Mud and fingers must be kept from the right-hand track of a carrier by this cover, which is fixed to the flat side of the hull. Sizes are (forward, up) from the deck's rear end and the ground. M6 threads lie behind the hull's side in two even rows of four, from (69, 328) to (400, 445) and from (1133, 409) to (787, 468). The track's outer edge is 192 mm out from the hull and its top reaches 460 mm at 555 forward; the drive axle's end, at (160, 125), is 207 mm out and rises 46 mm. The top roller's end screw at (555, 372) needs a socket, and two rubber buffers with M8 studs sit at (293, 184) and (848, 218). 100 a year.

The two rows of threads slope up toward the middle, so the cover gets two roofs that meet at a ridge 493 mm up, above the track's highest point. Skirt, roofs and lips are one laser-cut blank of 3 mm 5052-H32, which folds without cracking at a 4 mm inside radius and doesn't rust where stones chip the paint. The lips are folded first, then the roofs.

The skirt's outer face stands 212 mm from the hull. That leaves 17 mm beside the track, but only about 2 mm at the axle's end when it rises behind the edge.

The skirt has no slots for mud, which can fall out under it. Slots 24 mm wide would let fingers through, and the track's edge runs only 17 mm behind the sheet.

A 106 mm opening admits the socket to the roller's screw. Left open it would let a hand through, so a 140 mm lid of the same 3 mm sheet covers it and laps the skirt by 17 mm all round. The lid is a piece of its own, with three 5.5 mm holes on a 123 mm circle. Its M5 screws go into rivet nuts, in 7 mm holes of the skirt. All three nuts lie inside the track's loop, clear of its edge. The lid must be back on before the track runs. The lips are drilled 7.5 mm after folding, so the folds' errors don't move the holes.

Below the skirt and at both ends the track stays open, so people must keep clear while it runs.

CAD program (CadQuery, mm):

```python
"""Right fender. A skirt whose outer face is x = 0, two roofs folded inward, and on each a lip that lies on the hull."""

from math import atan2, cos, degrees, radians, sin
import cadquery as cq


def toward(at, length, angle):
    """The point that lies length from at, in the direction angle."""
    return at[0] + length * cos(radians(angle)), at[1] + length * sin(radians(angle))


def heading(a, b):
    return degrees(atan2(b[1] - a[1], b[0] - a[0]))


ZERO = (0, 0)
CLEAR = {3: 3.2, 4: 4.5, 6: 6.6, 8: 9, 10: 11, 12: 13, 20: 21}
WIDE_HOLE = 7.5
HULL_X = 178
FENDER_X, FENDER_TAIL, FENDER_RIDGE, FENDER_NOSE = 390, (62, 313), (571, 493), (1156, 393)
SKIRT_Z = 146
SKIRT_EDGE = [(172, SKIRT_Z, 2), (474, SKIRT_Z, 10), (592, 243, 25), (694, SKIRT_Z, 10), (1036, SKIRT_Z, 10), (1148, 328, 30)]
FENDER_T, FENDER_R, FENDER_LIP, LIP_CORNER, FENDER_SCREW_UP, FENDER_SCREW_PITCH = 3, 4, 22, 9, 12, 117
ROOFS = [(FENDER_TAIL, 1, 12, 450), (FENDER_NOSE, -1, 25, 420)]  # free end, way to the ridge, first screw, length of the lip
FENDER_SCREWS = [toward(toward(tip, first + k * FENDER_SCREW_PITCH, heading(tip, FENDER_RIDGE)), FENDER_SCREW_UP, heading(tip, FENDER_RIDGE) + 90 * way)
                 for tip, way, first, _ in ROOFS for k in range(4)]
PORT_AT, PORT_D = (575, 372), 106
PORT_LID_D, PORT_NUT_HOLE = 140, 7  # the lid is a piece of its own, on M5 rivet nuts
BUFFER_AT = ((293, 184), (848, 218))


def flange(start, end, out, up, thickness, leg, radius=None):
    """A square bend, of one thickness' radius unless given, and its straight leg. The sheet ends at the edge from start to end, running out, and folds up."""
    start, along, out, up = cq.Vector(start), cq.Vector(end) - cq.Vector(start), cq.Vector(out), cq.Vector(up)
    radius = radius or thickness
    outer, mid = radius + thickness, cos(radians(45))
    normal = out.cross(up)
    return (
        cq.Workplane(cq.Plane(start + up * radius, out, normal))
        .moveTo(0, -outer)
        .threePointArc((outer * mid, -outer * mid), (outer, 0))
        .lineTo(outer, leg)
        .lineTo(radius, leg)
        .lineTo(radius, 0)
        .threePointArc((radius * mid, -radius * mid), (0, -radius))
        .close()
        .extrude(along.dot(normal))
    )


t, bend, width = FENDER_T, FENDER_T + FENDER_R, FENDER_X - HULL_X
ups = [heading(tip, FENDER_RIDGE) + 90 * way for tip, way, _, _ in ROOFS]
tail, nose = (toward(roof[0], -bend, up) for roof, up in zip(ROOFS, ups))
ridge = toward(FENDER_RIDGE, -bend / cos(radians(ups[0] - ups[1]) / 2), sum(ups) / 2)

p = (
    cq.Workplane("YZ")
    .polyline([tail, *(corner[:2] for corner in SKIRT_EDGE), nose, ridge])
    .close()
    .pushPoints([PORT_AT])
    .circle(PORT_D / 2)
    .pushPoints([toward(PORT_AT, (PORT_D + PORT_LID_D) / 4, angle) for angle in (30, 150, 270)])  # inside the track's loop
    .circle(PORT_NUT_HOLE / 2)
    .pushPoints(BUFFER_AT)
    .circle(CLEAR[8] / 2)
    .extrude(-t)
)
for y, z, radius in SKIRT_EDGE:
    p = p.edges(cq.selectors.NearestToPointSelector((-t / 2, y, z))).fillet(radius)

for (tip, _, _, lip), root, up in zip(ROOFS, (tail, nose), ups):
    along, normal = heading(tip, FENDER_RIDGE), (0, *toward(ZERO, 1, up))
    roof = flange((-t, *root), (-t, *toward(ridge, -0.2, along)), normal, (-1, 0, 0), t, width - 2 * bend, FENDER_R)
    hull_lip = (
        flange((bend - width, *tip), (bend - width, *toward(tip, lip, along)), (-1, 0, 0), normal, t, FENDER_LIP - FENDER_R, FENDER_R)
        .edges(cq.selectors.NearestToPointSelector((t / 2 - width, *toward(tip, FENDER_LIP, up))))
        .fillet(LIP_CORNER)
    )
    p = p.union(roof).union(hull_lip)

screw_holes = cq.Workplane("YZ").workplane(offset=-width).pushPoints(FENDER_SCREWS).circle(WIDE_HOLE / 2).extrude(t)

result = p.cut(screw_holes)
```
